In each hip of a walking robot, a hub joins the driven pulley to the two arms of the thigh. Lengths count from its inner end.

- Ball bearings 40 x 52 x 7 carry it at 0 to 7 and at 59 to 66. Their inner rings need shoulders.
- The printed pulley, with a bore of 43.8, meets it at 32 from the inner side. Six M3 screws (from 30°) and three 4 mm dowels (from 0°) stand on a circle of 54.
- An arm bears on each end, at 0 and 66, with a spigot of 23.7 that is 3 long. On a circle of 32 stand six M4 screws (from 30°), reaching 6.5 in, and three 4 mm dowels (from 0°), reaching 6 in.
- The torque is 22 N m both ways, without play; the belt pulls 416 N.
- Ten are needed a year.

Torque without play means dowels in reamed holes, and bearings want true journals on one axis. So the hub is turned from thick aluminium tube, then drilled, tapped and reamed in a jig.

The journals are 40 mm, with a 43.5 collar between them as shoulders. A flange 63 across and 3 thick takes the pulley. Each of its dowels carries 22 / 3 / 0.027 = 272 N, or 23 MPa on 4 x 3 mm. The flange's holes are reamed through into the pulley once both are screwed together, since two separate patterns would never match without play.

The ends keep a 24 mm bore over 11.5 mm of length, which holds the blind holes with their drill points. Between them the inside is opened to 40 mm to save weight. The wall left is 1.75 mm, and in torsion sees 22,000 / (2π x 20.9² x 1.75) = 4.6 MPa.

CAD program (CadQuery, mm):

```python
"""Hip hub."""

import math
import cadquery as cq

LEG_MID = 103
STEP_2_OUT = 136
WALL_BOSS = 2 * LEG_MID - STEP_2_OUT
HUB_D, HUB_BORE, HUB_COLLAR_D, HUB_FLANGE_D, HUB_FLANGE, HUB_PCD, HUB_FLANGE_PCD = 40, 24, 43.5, 63, (32, 35), 32, 54
HUB_L, HUB_RECESS_D, HUB_RECESS, HUB_TAP = STEP_2_OUT - WALL_BOSS, 40, (11.5, 54.5), 7.6
DOWEL_D = 4
DOWEL_SET = 6
B6808 = (40, 52, 7)
METAL_PRESS = 0.01


def circle_of(pcd, count, start=0):
    angles = [math.radians(start + 360 * k / count) for k in range(count)]
    return [(pcd / 2 * math.cos(a), pcd / 2 * math.sin(a)) for a in angles]


THIGH_SCREWS, FLANGE_SCREWS = circle_of(HUB_PCD, 6, 30), circle_of(HUB_FLANGE_PCD, 6, 30)
THIGH_DOWELS, FLANGE_DOWELS = circle_of(HUB_PCD, 3), circle_of(HUB_FLANGE_PCD, 3)


def rods(places, d, z0, z1):
    """Round bosses, or holes, from z0 to z1."""
    return cq.Workplane("XY", origin=(0, 0, z0)).pushPoints(places).circle(d / 2).extrude(z1 - z0)


def turned(points):
    """Half a section (radius, height), revolved about Z."""
    return cq.Workplane("XZ").polyline(points).close().revolve(360, (0, 0, 0), (0, 1, 0))


def dowel_hole(depth, d=DOWEL_D):
    """Blind reamed hole, up from Z = 0; the drill goes further."""
    r, drill = d / 2, d / 2 - 0.1
    return turned([(0, 0), (r + 0.3, 0), (r, 0.3), (r, depth + 0.5), (drill, depth + 0.5),
                   (drill, depth + 1), (0, depth + 1 + 0.18 * d)])


def tapped_hole(thread, depth):
    """Blind tapped hole, up from Z = 0; the drill goes three pitches further."""
    pitch = {3: 0.5, 4: 0.7, 5: 0.8}[thread]
    r, drill, floor = thread / 2, (thread - pitch) / 2, depth + 3 * pitch
    return turned([(0, 0), (r, 0), (r, depth), (drill, depth), (drill, floor),
                   (0, floor + 0.18 * (thread - pitch))])


def placed(tool, places):
    solid = tool.val()
    return cq.Workplane("XY").pushPoints(places).eachpoint(lambda loc: solid.moved(loc))


r, collar, seat = HUB_D / 2, HUB_COLLAR_D / 2, B6808[2]
hub = turned([
    (HUB_BORE / 2, 0), (r - 0.5, 0), (r, 0.5), (r, seat), (collar, seat),
    (collar, HUB_FLANGE[0]), (HUB_FLANGE_D / 2, HUB_FLANGE[0]),
    (HUB_FLANGE_D / 2, HUB_FLANGE[1]), (collar, HUB_FLANGE[1]),
    (collar, HUB_L - seat), (r, HUB_L - seat), (r, HUB_L - 0.5), (r - 0.5, HUB_L), (HUB_BORE / 2, HUB_L),
])
hub = (
    hub.cut(rods([(0, 0)], HUB_RECESS_D, *HUB_RECESS))
    .cut(rods(FLANGE_SCREWS, 3.4, *HUB_FLANGE))
    .cut(rods(FLANGE_DOWELS, DOWEL_D - METAL_PRESS, *HUB_FLANGE))
)
for tool, places in (
    (tapped_hole(4, HUB_TAP), THIGH_SCREWS),
    (dowel_hole(DOWEL_SET, DOWEL_D - METAL_PRESS), THIGH_DOWELS),
):
    hub = hub.cut(placed(tool, places))
    hub = hub.cut(placed(tool.mirror("XY", (0, 0, HUB_L / 2)), places))

result = hub
```
